- Stiffens a soft fabric flap on the front of the thigh, so that the buckle lying on it doesn't press a dent into the leg.
- Datum: the middle of the flap's straight lower edge; heights go up the thigh, widths as seen from the front.
- Flap: half an ellipse, 130 wide and 71 high, 2 thick, curved to a thigh of 76 radius at the datum, which grows by 1 for each 8 up the thigh. A hem runs 7 inside its round edge.
- Front panel, sewn to the lower part of the flap: its top is an arch, 27 high in the middle and 1 below the datum at 60 each side.
- Buckle: from 7 to 42 high, with the frames at its two ends; its body, 35 wide, lies from 15 to 30.
- Load: the buckle's pressure at each step. The rope's pull doesn't pass through this part.
- Must bend round the thigh; sweat.
- 40 a year.

The part has to be stiff against a local dent, yet bend round the thigh. Sailcloth does both at 0.5 mm: it hardly stretches, and it rolls in one direction. Another layer of woven cloth would be thicker and still give under the buckle.

Its lower edge is a straight line 2 mm above the datum, 5 mm below the buckle, so the yoke backs all of the buckle's 35 mm. If it followed the front panel's arch 1 mm above it, the two would lie side by side and not stack up, but the yoke would back only the upper 14 mm; the rest, with nearly all of the body, would lie on the front panel's cloth, which gives. So the yoke is sewn on before the front panel, which laps over it by 25 mm in the middle; that adds 0.5 mm under the buckle. The front panel's designer is asked to keep to that order, and to let the panel rise by 0.5 mm where it laps over the yoke. The upper edge is an arch, 53 mm high in the middle. That is 11 mm beyond the buckle's frame, and all of it stays inside the flap's hem, which remains soft against the groin.

It is 106 mm wide, three times the buckle, and still about 20 mm high at its ends, so the pressure spreads sideways. It is laser-cut flat from the unrolled cone and sewn to the flap.

CAD program (FreeCAD, mm):

```python
"""Yoke. Sailcloth that stiffens the flap behind the buckle.

The origin is the hip's centre, on the thigh's axis: z points up the thigh and -y to the front. The brief's datum, on the wrap's top edge, lies at z = -187.
"""

import math
import FreeCAD as App
import Part
from FreeCAD import Vector

THIGH_R, TAPER = 76, 0.125  # radius at the wrap's top edge, and its loss per mm toward the knee
WRAP_TOP = -187
BAND_T = 2
FILM_T = 0.5
PANEL_ARCH_W = 60
YOKE_TOP = -134
YOKE_LOW = WRAP_TOP + 2  # below the buckle; the front panel laps over this edge
YOKE_W = 53


def thigh_radius(z, layer=0):
    return THIGH_R + (z - WRAP_TOP) * TAPER + layer * math.hypot(1, TAPER)


def cloth_point(x, z, height):
    """The point at a height square to the cloth's inner side, above the spot seen from the front at x and z."""
    r = thigh_radius(z, BAND_T)
    y = -math.sqrt(r**2 - x**2)
    normal = Vector(x / r, y / r, -TAPER).normalize()
    return Vector(x, y, z) + normal * height


def cut_wall(trace):
    """A wall square to the cloth, along a trace of x and z as seen from the front."""
    edges = []
    for height in (-1, FILM_T + 1):
        curve = Part.BSplineCurve()
        curve.interpolate(
            Points=[cloth_point(x, z, height) for x, z in trace],
            Parameters=[float(i) for i in range(len(trace))],
        )
        edges.append(curve.toShape())
    return Part.makeRuledSurface(edges[0], edges[1])


# A band of cloth on the thigh's cone, with its lower edge in place
low, high = YOKE_LOW, YOKE_TOP + 5
profile = Part.Face(Part.makePolygon([
    cloth_point(0, low, 0),
    cloth_point(0, high, 0),
    cloth_point(0, high, FILM_T),
    cloth_point(0, low, FILM_T),
    cloth_point(0, low, 0),
]))
profile.rotate(Vector(0, 0, 0), Vector(0, 0, 1), -60)
band = profile.revolve(Vector(0, 0, 0), Vector(0, 0, 1), 120)

# A block with an arched top
shoulder = WRAP_TOP + 4
rise = YOKE_TOP - shoulder
arch_r = (PANEL_ARCH_W**2 + rise**2) / (2 * rise)
arch_z = YOKE_TOP - arch_r
half_angle = math.asin(YOKE_W / arch_r)
steps = 60
angles = [half_angle * (2 * i / steps - 1) for i in range(steps + 1)]
arch = [(arch_r * math.sin(a), arch_z + arch_r * math.cos(a)) for a in angles]

side_low = YOKE_LOW - 2
side_high = arch_z + arch_r * math.cos(half_angle)
heights = [side_low + (side_high - side_low) * i / 20 for i in range(21)]
walls = [
    cut_wall([(-YOKE_W, z) for z in heights]),
    cut_wall(arch),
    cut_wall([(YOKE_W, z) for z in heights]),
]

# The walls part the yoke from the wider rest of the band
pieces, _ = band.generalFuse(walls)
result = min(pieces.Solids, key=lambda s: s.BoundBox.XLength)
Part.show(result)
```
